Two joints of a welding robot end their travel on cast iron horns. Each horn needs a soft cover, so that a slow contact doesn't chip paint or jar the gears.

- The horn is square with rounded corners, 26.4 mm at its foot and 25.6 mm at its tip, and 20 mm long. It is not machined, so its size varies by some tenths of a millimetre.
- It stands on a flat pad about 40 mm square.
- The opposing stop must meet the cover 20 mm from the horn's centre, on any of its sides.
- Worst push: 12 kN, when the shoulder motor drives against the stop at full torque.
- Grease, dust, water and some spatter.
- It must stay on without screws or glue, and be replaceable by hand.
- Needed: 1,000 a year, two per robot.

A square rubber sleeve does the job and can be cut from 20 mm NBR sheet by water jet, with no mould. A laser would char rubber this thick and leave its sides slanting. NBR stands the grease.

The outside is cut 40 mm square, which puts every side 20 mm from the centre. Stretched over the horn it stands slightly further out, which the first touch takes up. The opening is 23.5 mm square, so it stretches by 2.1 mm at the horn's tip and 2.9 mm at its foot. That is 9 to 12%, enough to grip a casting that comes out a little thin. Before fitting the wall is 8.25 mm thick.

The length equals the horn's, so the iron behind the rubber backs it everywhere. At 12 kN over 26 × 20 mm the rubber sees 23 MPa. It will survive that rarely, so a buffer should be changed after a full-force stop.

The model, in CadQuery:

```python
"""Horn buffer."""

import cadquery as cq

BUFFER_WALL = 7
HORN, HORN_R, HORN_LENGTH = 26, 3, 20
HORN_GRIP = 2.5  # the horns stay as cast, and a buffer is stretched even on the thinnest


def horn_outline(grow):
    """A horn's rounded square, grown by an even margin all round."""
    side = HORN + 2 * grow
    return cq.Sketch().rect(side, side).vertices().fillet(HORN_R + grow).reset()


def make_horn_buffer():
    bore = cq.Workplane("XY").placeSketch(horn_outline(-HORN_GRIP / 2)).extrude(HORN_LENGTH)
    return cq.Workplane("XY").placeSketch(horn_outline(BUFFER_WALL)).extrude(HORN_LENGTH).cut(bore)


result = make_horn_buffer()
```
